Each drive wheel of our vehicle is pressed to the floor by a coil spring, 40 mm outside and 32 inside. It needs a seat at each end; with two wheels that is 200 seats a year, ideally all the same.

Taking the spring's axis as zero:
- the upper seat is carried by a vertical steel wall whose face is 34 mm away
- the lower one rests on the top edge of a 10 mm thick steel arm, whose far side is 32 mm away
- on the other side, a sill stands at 47 mm

A 30 mm steel peg will be fixed to the seat on the spring's axis.

The spring pushes with 238 N at rest and 326 N when the wheel is fully up, changing with every bump.

A plain rectangle of S235 with one hole can serve at both ends, so I keep it to that: 44 x 56 x 6 mm, laser cut, tumbled and welded.

The width gives the spring 2 mm on each side. From the axis the plate runs 34 mm to the wall and 22 mm the other way. On the arm the same plate is moved 2 mm outward, so that its edge lines up with the arm's far side. It still covers the spring, and ends 23 mm from the sill.

The upper seat works harder, because it stands out from the wall like a shelf. At the weld, 326 × 34 = 11 N m over 264 mm³ is 42 MPa. In 3 mm sheet it would be four times that, 168 MPa, which is too much for a weld that is loaded afresh at every bump.

The peg can't be welded round its foot, on the face that the spring presses on: between the 30 mm peg and the spring's 32 mm bore there is only 1 mm for the bead, and a usual 3 mm one would lift the end coil off the plate. So the plate has a 14 mm hole, on the spring's axis as the upper seat lies, through which the peg is plug welded from the back. The back is open there at both ends. On the arm the hole lies 2 mm outward of the axis. The peg still covers it, but must be set to the spring's axis and not to the hole, as it has only 1 mm of room in the spring.

The part in CadQuery (millimetres):

```python
"""Spring seat."""

import cadquery as cq

CHEEK_Y = 180
CHEEK_T = 8
SPRING_Y = 222
SEAT_W = 44
SEAT_T = 6
SEAT_REACH = SPRING_Y - CHEEK_Y - CHEEK_T
PEG_HOLE = 14  # the peg is plug welded through it, from the back

result = (
    cq.Workplane("XY", origin=(0, 0, -SEAT_T / 2))
    .moveTo(-SEAT_W / 2, -SEAT_REACH)
    .lineTo(SEAT_W / 2, -SEAT_REACH)
    .lineTo(SEAT_W / 2, SEAT_W / 2)
    .lineTo(-SEAT_W / 2, SEAT_W / 2)
    .close()
    .moveTo(0, 0)
    .circle(PEG_HOLE / 2)
    .extrude(SEAT_T)
)
```
